We need the part that links a climber's sling to an ice screw and lets the screw turn while the sling hangs still.

It sits on a hardened steel journal 17.3 mm in diameter and 3.6 mm long. At the tip end the journal meets a 19.2 mm collar with a 0.5 mm root radius; at the head end a 19.6 mm collar is fitted after your part. Your part goes on from the head end, where nothing is wider than the journal. A crank sweeps past 7 mm beyond the head-end collar's face.

The sling is polyethylene tape, 12 mm wide and 2.5 mm thick, threaded through your part and sewn there. It must lie flat and mustn't be cut.

The tape pulls with 10 kN across the journal, or 5 kN along it toward the head. Nothing may break; bending is allowed. Wet, to −30 °C; 10,000 a year.

The 5 kN pull along the journal settles this part, because it bends whatever reaches out to the tape. So the eye is only 4.3 mm high and close in, with a 4.4 mm web to the bore. The tape bar beyond it is 5.5 mm wide.

The load then acts 7 mm outside the eye's inner edge: 35 N m on two legs, each 7 × 3 mm. Fully yielded at 1,250 MPa they carry about 38 N m; the ring beside the bore is worked as hard. Samples must prove both.

The plate is 3 mm 42CrMo4, blanked soft, then hardened to 44 HRC and blackened. It is a closed ring, 30 mm across, so nothing is formed after hardening. The bore is 17.6 mm, for 0.3 mm of play.

The eye is 16 mm wide with 2 mm corners, which leaves 12 mm straight for the tape. Its edges and the lug's end are milled to a 1 mm radius.

The model, in FreeCAD:

```python
"""Hanger."""

import FreeCAD as App
import Part
from FreeCAD import Vector

JOURNAL_D = 17.3
HANGER_T, HANGER_D = 3, 30
HANGER_PLAY, HANGER_CHAMFER = 0.3, 0.3
LUG_W, LUG_FROM, LUG_END, LUG_R, WAIST_BLEND = 30, 4, 23, 7, 5
EYE_W, EYE_FROM, EYE_TO, EYE_R = 16, 13.2, 17.5, 2  # the tape lies flat between the corners
TAPE_EDGE, EDGE_LIFT = 1, 0.02  # radius wherever the tape can bear; on the lug's end it stands off a little, and so leaves no step
HANGER_BORE = JOURNAL_D + HANGER_PLAY


def upright_edges(shape):
    return [e for e in shape.Edges if e.BoundBox.ZLength > HANGER_T / 2]


def hanger_plate():
    lug = Part.makeBox(LUG_END - LUG_FROM, LUG_W, HANGER_T, Vector(LUG_FROM, -LUG_W / 2, 0))
    lug = lug.makeFillet(LUG_R, upright_edges(lug))
    plate = Part.makeCylinder(HANGER_D / 2, HANGER_T).fuse(lug).removeSplitter()
    # the two edges where the disc meets the lug's rounded corners
    waist = [e for e in upright_edges(plate) if e.CenterOfMass.x < LUG_FROM + LUG_R / 2]
    return plate.makeFillet(WAIST_BLEND, waist)


def hanger_eye():
    eye = Part.makeBox(EYE_TO - EYE_FROM, EYE_W, HANGER_T, Vector(EYE_FROM, -EYE_W / 2, 0))
    return eye.makeFillet(EYE_R, upright_edges(eye))


hanger = hanger_plate().cut(hanger_eye())
eye_box = App.BoundBox(
    EYE_FROM - 1, -EYE_W / 2 - 1, -1,
    EYE_TO + 1, EYE_W / 2 + 1, HANGER_T + 1,
)
eye_rims = [
    e for e in hanger.Edges
    if e.BoundBox.ZLength < HANGER_T / 2 and eye_box.isInside(e.CenterOfMass)
]
hanger = hanger.makeFillet(TAPE_EDGE, eye_rims)

hanger = hanger.cut(Part.makeCylinder(HANGER_BORE / 2, HANGER_T))
bore_rims = [
    e for e in hanger.Edges
    if isinstance(e.Curve, Part.Circle) and abs(e.Curve.Radius - HANGER_BORE / 2) < 1e-4
]
hanger = hanger.makeChamfer(HANGER_CHAMFER, bore_rims)

# the rounding of the lug's end runs out in its corners
envelope = Part.makeBox(
    LUG_END + EDGE_LIFT + HANGER_D,
    2 * LUG_W,
    HANGER_T + 2 * EDGE_LIFT,
    Vector(-HANGER_D, -LUG_W, -EDGE_LIFT),
)
end_edges = [
    e for e in envelope.Edges
    if e.BoundBox.YLength > LUG_W and e.CenterOfMass.x > 0
]
envelope = envelope.makeFillet(TAPE_EDGE, end_edges)

result = hanger.common(envelope)
Part.show(result)
```
